Design the side wall of a test rover's body, 440 mm long and 228.5 mm high under the lid. Measure from the middle of its bottom edge. Two leg drives pass through it at x = ±166, z = 127. Each has a 63.9 mm spigot and eight M2.5 screws on a 78 mm circle, which clamp the wall between metal flanges and pass up to 15 N m into it. The inner flange is the web of a 1.5 mm aluminium channel, which runs upright between the edge angles, is bonded to the end wall and stiffens the side wall against side loads at the wheel. Edge angles take M4 screws at x = ±208, ±124.8 and ±41.6, at z = 12 and 218.5, except at x = -41.6 on top. Eight 16 mm hold-down holes are prescribed at (-184, 198), (-39, 198), (-111, 160), (-112, 71), (34, 56), (109, 99), (178, 55) and (109, 183). Both walls of a rover are the same piece, so four are needed a year. Low mass matters.

The leg drives set the load. Shared by eight screws at 39 mm radius, 15 N m is 48 N a screw. Even if a screw bore on the edge of its hole, that would be about 10 MPa on 2.5 x 2 mm, and normally the clamped flanges carry it by friction. For this a 2 mm sheet of phenolic laminate is enough, at about half the weight of aluminium.

A side load at a wheel also bends the wall: 10 N at the axle, 252 mm from the drive's axis, is 2.5 N m. Here the sheet relies on the channels behind the drives. With them, the wall's bending moves the wheel 0.15 mm under 10 N; the wall must not carry a leg without them.

The piece is flat with through holes only, so it is routed in one set-up and serves either side of the rover. The drive openings are 64.2 mm, which leaves 0.15 mm all round the spigot: it goes in by hand and guides the drive to its screw holes. The screws, with 0.1 mm round them, then place it. The screw holes are 2.7 mm for M2.5 and 4.5 mm for M4. The eight hold-down holes are cut as prescribed and can be covered later.

CAD program (FreeCAD, mm):

```python
"""Side panel."""

import math

import FreeCAD as App
import Part
from FreeCAD import Vector

CLEAR = {2: 2.2, 2.5: 2.7, 3: 3.4, 4: 4.5, 6: 6.6, 8: 8.4}  # clearance holes
LENGTH = 440
HEIGHT = 230
PANEL, LID = 2, 1.5
WALL_H = HEIGHT - LID
RAIL_GAUGE = 10
EDGE = PANEL + RAIL_GAUGE
SCREW_X = [(k / 5 - 0.5) * (LENGTH - 2 * EDGE) for k in range(6)]
SCREW_Z = [EDGE, WALL_H - RAIL_GAUGE]
SIDE_SCREWS = [(x, z) for x in SCREW_X for z in SCREW_Z if (x, z) != (SCREW_X[2], SCREW_Z[1])]
HOLD_DOWN_D = 16  # the flight hold-downs' holes, taped over
HOLD_DOWNS = [(-184, 198), (-39, 198), (-111, 160), (-112, 71), (34, 56), (109, 99), (178, 55), (109, 183)]
SHOULDER_X, SHOULDER_Z, SHOULDER_HOLE = 166, 127, 64.2
FLANGE_SCREW_R = 39


def hole(x, y, diameter):
    return Part.makeCylinder(diameter / 2, PANEL + 2, Vector(x, y, -1))


panel = Part.makeBox(LENGTH, WALL_H, PANEL, Vector(-LENGTH / 2, 0, 0))

holes = [hole(x, z, CLEAR[4]) for x, z in SIDE_SCREWS]
holes += [hole(x, z, HOLD_DOWN_D) for x, z in HOLD_DOWNS]
for x in (-SHOULDER_X, SHOULDER_X):
    holes.append(hole(x, SHOULDER_Z, SHOULDER_HOLE))
    for k in range(8):
        a = math.radians(k * 45)
        holes.append(hole(x + FLANGE_SCREW_R * math.cos(a), SHOULDER_Z + FLANGE_SCREW_R * math.sin(a), CLEAR[2.5]))

result = panel.cut(holes)
Part.show(result)
```
